A field rover's welded cage is 364 mm wide inside, between posts and rails whose tubes are 40 mm high. Eight cross members join its two sides. Some carry a 68 kg battery or stop it from sliding, and others carry the roof. The two that stop the battery sit 15 mm higher than the rails they are welded to. The two at the rear have the hardest task: two upright 5 mm plates of the tail butt on their rear faces, 122.5 mm either side of the middle. When one rear wheel takes its axle's whole load, these plates load each rear member by up to 7.5 kN upright and 11 kN fore and aft on one side, and by 4.7 kN and 5 kN the opposite way on the other. All eight should be alike, which makes 320 a year, and they live outdoors.

The rear position sets the section for all eight. Taken as a beam resting on its ends, the member has 5.5 kN upright and 8.4 kN level at the end nearest the more heavily loaded plate. At 59.5 mm they make 0.33 and 0.50 kN m. A 40 x 40 x 4 tube has a section modulus of about 5.8 cm³, so a corner sees 57 + 86 = 143 MPa, and S235 is enough.

The plates act on one face, 20 mm off the tube's middle, so they also wring it and bend its walls. The walls' bending stress falls with the square of the thickness: 4 mm sees a quarter of what 2 mm would. The shear from wringing roughly halves.

The 40 mm height matches the rails. Both ends are sawn square at 364 mm, with no holes, so one saw stop serves the whole batch. For the two battery stops that isn't enough: the top 15 mm of each end stands above the rail and leaves an opening 11 mm high, where water gets in and can't run out. Drain holes would make these two unlike the other six, and holes in all eight would let water into six tubes whose ends the cage closes. So the cage's designer is asked for four strips of 2 mm steel, 40 x 15 mm, each welded tight all round over one of the openings, before the cage's braces get in the way. The tube itself stays plain, but the two battery stops depend on these strips: without them they would rust from inside.

The model, in build123d:

```python
"""Cross tube."""

from math import radians, tan
from build123d import *

RAIL = 40
POST = 60
CROSS_WALL = 4  # the tail plates butt on the rear cross tubes, and wring them whenever a wheel lifts
POST_X = 212
CROSS_LENGTH = 2 * POST_X - POST
CUT = Mode.SUBTRACT


def box_section(size, wall):
    with BuildSketch() as section:
        RectangleRounded(size, size, 1.5 * wall)
        RectangleRounded(size - 2 * wall, size - 2 * wall, 0.5 * wall, mode=CUT)
    return section.sketch


def slope(angle):
    return tan(radians(angle))


size = RAIL
wall = CROSS_WALL
length = CROSS_LENGTH
start = (0, 0)
end = (0, 0)

cut = lambda x, lean: Plane((x, 0, 0), z_dir=(1, -slope(lean[0]), -slope(lean[1])))
with BuildPart() as tube:
    extrude(Plane.YZ.offset(-2 * size) * box_section(size, wall), length + 4 * size)
    split(bisect_by=cut(0, start), keep=Keep.TOP)
    split(bisect_by=cut(length, end), keep=Keep.BOTTOM)

result = tube.part
```
